Throw the light of a 100 W linear halogen bulb downwards, and hold the glass under it. Heights are from the shade's rim, on its axis.

The bulb lies along y at height 7.5; its tube is 10 mm thick. Its holder is a flat bracket, 12 wide, with its underside at 21, and two ceramic ends that reach down to height 2, 12 wide and from 34 to 44.5 either side of centre. Two M3 screws at y = ±4.5 go up through your part and the bracket.

The glass is a 100 mm dome whose rim bears upwards at height 2. Three clips hold it, each on an M3 screw from below at radius 56, at 60, 180 and 300 degrees from x. A 17 mm wide strap passes the edge at +x, no nearer the axis than 51.5.

From radius 66 at height 2 the shade slopes in at 44 degrees; leave room for air. Earth the part. 20,000 a year.

Aluminium 1050 polishes well, stands the heat and draws easily, so the part is a 1 mm pressed dish, anodised to stay bright.

The dish has a 60 mm radius outside and rises 18 mm from the flange to a flat top at height 21, where the bracket lies. That leaves 7.5 mm above the middle of the bulb, and less towards its ends. A 4 mm blend leads into a flat flange at height 2, which seats the glass.

At 122 mm across, the flange carries the clip screws and leaves about 2.7 mm to the shade's sloping wall for air. Two windows of 14 × 12.5 give the ceramic ends 1 mm of clearance and lie inside the glass's rim. The strap's notch is 21 mm wide and starts at 50.5, just outside the glass, so fragments find only the 1 mm gaps round the ceramic.

One millimetre is too thin to tap; three 4.2 mm holes take clinch nuts for the clips. Anodising insulates, so toothed washers under the two holder screws must bite through it to earth the dish.

CAD program (CadQuery, mm):

```python
"""Reflector."""

from math import asin, cos, degrees, radians, sin
import cadquery as cq

CARRIER_W = 17
CARRIER_Z = 22
HOLDER_SCREW_Y = 4.5
HEAD_EARTH_X = 30
HOLDER_T = 1
HOLDER_W = 12
HOLDER_IN = 34
HOLDER_OUT = 44.5
REFLECTOR_D, REFLECTOR_T, FLANGE_Z, DISH_R, DISH_DROP, DISH_BLEND = 122, 1, 2, 60, 37, 4
CLIP_SCREW_R = 56
CLEAR_M3, CLINCH_HOLE = 3.4, 4.2
REFLECTOR_TOP = CARRIER_Z - HOLDER_T


def polar(r, angle):
    return r * cos(radians(angle)), r * sin(radians(angle))


CLIP_ANGLES = (60, 180, 300)
CARRIER_TAPS = [(0, -HOLDER_SCREW_Y), (0, HOLDER_SCREW_Y), (HEAD_EARTH_X, 0)]


def dish_form(inset):
    r = DISH_R - inset
    top = REFLECTOR_TOP - inset
    flange = FLANGE_Z + REFLECTOR_T - inset
    rim = REFLECTOR_D / 2 + inset
    low = degrees(asin((flange + DISH_DROP) / r))
    high = degrees(asin((top + DISH_DROP) / r))
    foot_x = polar(r, low)[0]
    mid_x, mid_z = polar(r, (low + high) / 2)
    top_x = polar(r, high)[0]

    form = (
        cq.Workplane("XZ")
        .moveTo(0, -inset)
        .lineTo(rim, -inset)
        .lineTo(rim, flange)
        .lineTo(foot_x, flange)
        .threePointArc((mid_x, mid_z - DISH_DROP), (top_x, top))
        .lineTo(0, top)
        .close()
        .revolve(360, (0, 0), (0, 1))
    )

    def rings(radius):
        return form.edges().filter(
            lambda e: e.geomType() == "CIRCLE" and abs(e.radius() - radius) < 0.01
        ).vals()

    # the blend is convex at the top and concave at the flange
    form = form.newObject(rings(top_x)).fillet(DISH_BLEND - inset)
    return form.newObject(rings(foot_x)).fillet(DISH_BLEND + inset)


WINDOW_W, WINDOW_L, WINDOW_Y = HOLDER_W + 2, HOLDER_OUT - HOLDER_IN + 2, (HOLDER_IN + HOLDER_OUT) / 2
CUT_H = REFLECTOR_TOP + 1

# notch for the carrier
notch = (
    cq.Workplane("XY")
    .center(REFLECTOR_D / 2, 0)
    .rect(CARRIER_W + 4, CARRIER_W + 4)
    .extrude(CUT_H)
    .edges("|Z")
    .fillet(2)
)

# windows for the holder's ends
windows = (
    cq.Workplane("XY")
    .pushPoints([(0, -WINDOW_Y), (0, WINDOW_Y)])
    .rect(WINDOW_W, WINDOW_L)
    .extrude(CUT_H)
    .edges("|Z")
    .fillet(1)
)

carrier_holes = cq.Workplane("XY").pushPoints(CARRIER_TAPS[:2]).circle(CLEAR_M3 / 2).extrude(CUT_H)
clip_holes = (
    cq.Workplane("XY")
    .pushPoints([polar(CLIP_SCREW_R, a) for a in CLIP_ANGLES])
    .circle(CLINCH_HOLE / 2)
    .extrude(CUT_H)
)

reflector = (
    dish_form(0)
    .cut(dish_form(REFLECTOR_T))
    .cut(notch)
    .cut(windows)
    .cut(carrier_holes)
    .cut(clip_holes)
)

result = reflector
```
